Inside an SHV jack on a vacuum gauge, this part holds the live contact at 3.3 kV. All depths are below the jack's mouth.

- Cable plug (IEC 60498): insulator face at 1.8, bore Ø4.9 down to 16.
- Shell: bore Ø8.15 down to 10.9, where the plug enters round the insulation, then Ø6.5, ending at 27.5.
- Below the shell: a Ø10 seat with its floor at 29, then a Ø8 hole.
- Contact: stem Ø2.05, and below it a socket with a Ø4.1 bead whose upper face must stop at 19.
- Ceramic: a Ø3.6 post from 26.5 down, in a Ø6.4 moat whose rim is at 31.5 and whose floor is at 34. The insulation should overlap the post and run into the moat without touching its floor.

Plugging pushes and pulls along the axis, and the part must not creep out of place. It sees air and 150 °C.

PTFE insulates well and stands 150 °C. It does not melt into a mould like other plastics, so the part is turned and drilled from rod.

The sleeve is Ø6.55, a light press in the shell. PTFE creeps, so the press alone cannot be trusted: a Ø9.5 collar, 1.4 thick, is caught between the shell's end and the seat's floor with 0.1 to spare.

A 3 mm web with a Ø2.03 hole grips the contact's stem and stops its bead at 19. Above it is the plug's Ø4.9 bore, below it a Ø4.2 bore for socket and post.

The nose is Ø6 with a 0.9 wall and ends 0.3 above the moat's floor. From the collar's top it is 6.2 mm long; over 130 K it grows by about 6.2 x 0.00013 x 130 = 0.10, so it stays clear.

The model, in CadQuery:

```python
"""Connector insulator.

z = 0 is the nose's end and z points up to the jack's mouth, which is at z = 33.7.
Names that end in _Z are heights over the gauge's flange face instead.
"""

import cadquery as cq

EDGE = 0.3
SEAM_Z = 44.5
SKIRT_H = 1.5
POLE_H = 10.5
PILOT_H = 1
SEAT_H = 5
SEAL_GAP = 1.5
CERAMIC_H = 7
MOAT_H = 2.5
CAP_H = 12
BASE_T = 2
HUB_H = 3.5
SHELL_H = 22
SHELL_BORE = 6.5
SLEEVE_D, SLEEVE_DOWN, WELL_D, WELL_DOWN = SHELL_BORE + 0.05, 1.8, 4.9, 16
COLLAR_D, COLLAR_T = 9.5, 1.4  # the collar is caught under the shell's end
NOSE_D, NOSE_BORE, NOSE_GAP = 6, 4.2, 0.3  # the nose goes over the ceramic's post into its moat
STEM_HOLE = 2.03
STEM_GRIP = 3
POLE_Z = SEAM_Z + SKIRT_H
CAP_Z = POLE_Z + POLE_H - PILOT_H
SEAT_Z = POLE_Z + POLE_H - SEAT_H
CERAMIC_Z = SEAT_Z + SEAL_GAP
CUSHION_Z = CERAMIC_Z + CERAMIC_H
HUB_Z = CAP_Z + CAP_H - HUB_H
SHELL_Z = CAP_Z + CAP_H + BASE_T
TOP_Z = SHELL_Z + SHELL_H
NOSE_Z = CUSHION_Z - MOAT_H + NOSE_GAP
SLEEVE_L = TOP_Z - SLEEVE_DOWN - NOSE_Z
COLLAR_AT = HUB_Z - COLLAR_T - NOSE_Z
WELL_AT = TOP_Z - WELL_DOWN - NOSE_Z
NOSE_DEPTH = WELL_AT - STEM_GRIP

collar = cq.Workplane("XY", origin=(0, 0, COLLAR_AT)).circle(COLLAR_D / 2).extrude(COLLAR_T)

sleeve = (
    cq.Workplane("XY")
    .circle(NOSE_D / 2).extrude(MOAT_H)
    .faces(">Z").workplane()
    .circle(SLEEVE_D / 2).extrude(SLEEVE_L - MOAT_H)
    .union(collar)
    .faces(">Z").workplane().hole(STEM_HOLE)
    .faces("<Z").workplane().hole(NOSE_BORE, NOSE_DEPTH)
    .faces(">Z").workplane().hole(WELL_D, SLEEVE_L - WELL_AT)
    .faces("<Z").edges().chamfer(EDGE)
    .faces(">Z").edges(cq.selectors.RadiusNthSelector(-1)).chamfer(EDGE)
)

result = sleeve
```
